On the back of an exoskeleton's pack a removable cover gives access to four batteries, while the shells above and below stay on. Heights count from the hip's axis and depths rearward from the chassis's front: the seams lie at 98 mm, where the lower shell is about 86 mm deep, and at 243 mm, where the upper one begins in a cross groove 78 mm deep; the chassis's side flanges are 254 mm apart outside and 50 mm deep, with M4 nuts at heights 150 and 220, 42 mm deep, and each carries a handle's round foot, 24 mm across, at height 118 and 18 mm deep. The batteries end at height 220 and reach 77 mm deep, their latch screws 89 mm, and the whole may not pass 115 mm; 50 a year, indoors.

A cover this size would be a moulding in large numbers, but 50 a year don't pay for a tool. Sintered PA12 with a 2 mm skin is light and tough, and can be sanded and painted to match the shell above it.

It is a U that slips over the flanges from behind and lies flat on them, held by two M4 on each side. Its flanks have open slots, 25 mm wide, that pass the handles' feet, so the handles stay on when the door comes off. The back swells from about 86 mm to about 108 mm deep, which clears the latch screws by more than 10 mm. Past the batteries' end it drops into the groove and meets the upper shell on its floor.

At both seams I hold back 0.3 mm, half of a 0.6 mm gap, so that paint and print tolerance don't make the parts bind. The long edges are rounded at 18 mm. Seven shallow flutes cross the back, 0.8 mm deep, which leaves 1.2 mm of skin.

CAD program (build123d, mm):

```python
"""Battery door."""

import functools
from build123d import *

WALL = 2
CLEAR = {2.5: 2.9, 3: 3.4, 4: 4.5, 5: 5.5, 6: 6.6, 8: 8.4}
PACK_SIDE = [(-41, -30), (-41, 32, 20), (98, 87, 200), (195, 108, 200), (458, 105, 24), (458, -30)]  # up, rearward, corner
PACK_EDGE = 18
PACK_SEAMS, PACK_CREASE, SEAM_GAP = (98, 243), 430, 0.6
PACK_GROOVE = [(212, 112), (236, 96), (238, 78), (248, 78), (251, 112)]
PACK_NOTCH = [(408, 112), (412, 101), (420, 101), (424, 112)]
PACK_RIBS, PACK_RIB_SIZE, PACK_RIB_SLANT = [(x, 68) for x in range(280, 381, 20)], (44, 4, 1), 45
DOOR_FLUTES, DOOR_FLUTE_W, DOOR_FLUTE_Z = range(112, 197, 14), 4, 74
BACK_HALF = 127
BACK_X = (-37, 458)
PANEL_HALF = 70
PANEL_H = 56
SHELL_SCREWS, SHELL_SCREW_Z = {"base": (60, 88), "door": (150, 220), "hood": (270, 410)}, 42
HANDLE_MID = (238, 24)
HANDLE_L = 296
HANDLE_BOW = 9
POST_PITCH = 240
POST_FOOT = (24, 5)
POST_Z = HANDLE_MID[1] - round(HANDLE_BOW * (POST_PITCH / HANDLE_L) ** 2, 1)
POSTS = [(HANDLE_MID[0] + way * POST_PITCH / 2, POST_Z) for way in (-1, 1)]
CUT = Mode.SUBTRACT


def posts(points, d, z0, z1, plane=Plane.XY, mode=Mode.ADD):
    with Locations(*[plane.location * Pos(x, y, (z0 + z1) / 2) for x, y in points]):
        Cylinder(d / 2, abs(z1 - z0), mode=mode)


def holes(points, d, z0, z1, plane=Plane.XY):
    posts(points, d, z0, z1, plane, CUT)


def block(x, y, z, mode=Mode.ADD):
    with Locations((sum(x) / 2, sum(y) / 2, sum(z) / 2)):
        Box(abs(x[1] - x[0]), abs(y[1] - y[0]), abs(z[1] - z[0]), mode=mode)


def rounded(corners):
    """A face through corners (x, y), or (x, y, radius) where it is rounded."""
    with BuildSketch() as face:
        points = [c[:2] for c in corners]
        clockwise = sum(a[0] * b[1] - a[1] * b[0] for a, b in zip(points, points[1:] + points[:1])) < 0
        Polygon(*(points[::-1] if clockwise else points), align=None)
        for x, y, radius in (c for c in corners if len(c) == 3):
            fillet(face.vertices().sort_by_distance((x, y, 0))[0], radius)
    return face.sketch


SHELL_HOLES = [(x, SHELL_SCREW_Z) for pair in SHELL_SCREWS.values() for x in pair]


def pack_body(wall):
    with BuildPart() as part:
        with BuildSketch(Plane.XZ):
            add(rounded(PACK_SIDE))
            if wall:
                offset(amount=-wall)
        extrude(amount=BACK_HALF + WALL - wall, both=True)
        sides = part.faces().filter_by(Axis.Y).edges()
        fillet(sides.filter_by(lambda e: e.center().Z > -20), PACK_EDGE - wall)
        for groove in (PACK_GROOVE, PACK_NOTCH):
            with BuildSketch(Plane.XZ):
                add(rounded(groove))
                if wall:
                    offset(amount=wall)
            extrude(amount=2 * BACK_HALF, both=True, mode=CUT)
    return part.part


@functools.cache
def pack_shell():
    """The pack's skin, before it is parted into base, battery door and hood."""
    with BuildPart() as part:
        add(pack_body(0))
        block((PACK_CREASE - 1, PACK_CREASE + 1), (-200, 200), (-50, 200), CUT)
        for x in DOOR_FLUTES:
            block((x - DOOR_FLUTE_W / 2, x + DOOR_FLUTE_W / 2), (-200, 200), (DOOR_FLUTE_Z, 200), CUT)
        add(pack_body(0.8))
        with BuildSketch(Plane.XZ):
            with Locations(*PACK_RIBS):
                SlotOverall(*PACK_RIB_SIZE[:2], rotation=PACK_RIB_SLANT)
        extrude(amount=BACK_HALF + WALL + PACK_RIB_SIZE[2], both=True)
        add(pack_body(WALL), mode=CUT)
        split(bisect_by=Plane.XY)
        holes(SHELL_HOLES, CLEAR[4], -200, 200, Plane.XZ)
        with BuildSketch(Plane.XZ):
            for x, z in POSTS:
                SlotCenterPoint((x, 0), (x, z), POST_FOOT[0] + 1)
        extrude(amount=200, both=True, mode=CUT)
        block((BACK_X[1] - 10, BACK_X[1] + 1), (-PANEL_HALF - 0.5, PANEL_HALF + 0.5), (0, PANEL_H + 0.5), CUT)
    return part.part


def pack_part(x0, x1):
    with BuildPart() as part:
        add(pack_shell())
        block((x0 + SEAM_GAP / 2, x1 - SEAM_GAP / 2), (-200, 200), (-50, 200), Mode.INTERSECT)
    return part.part


result = pack_part(*PACK_SEAMS)
```
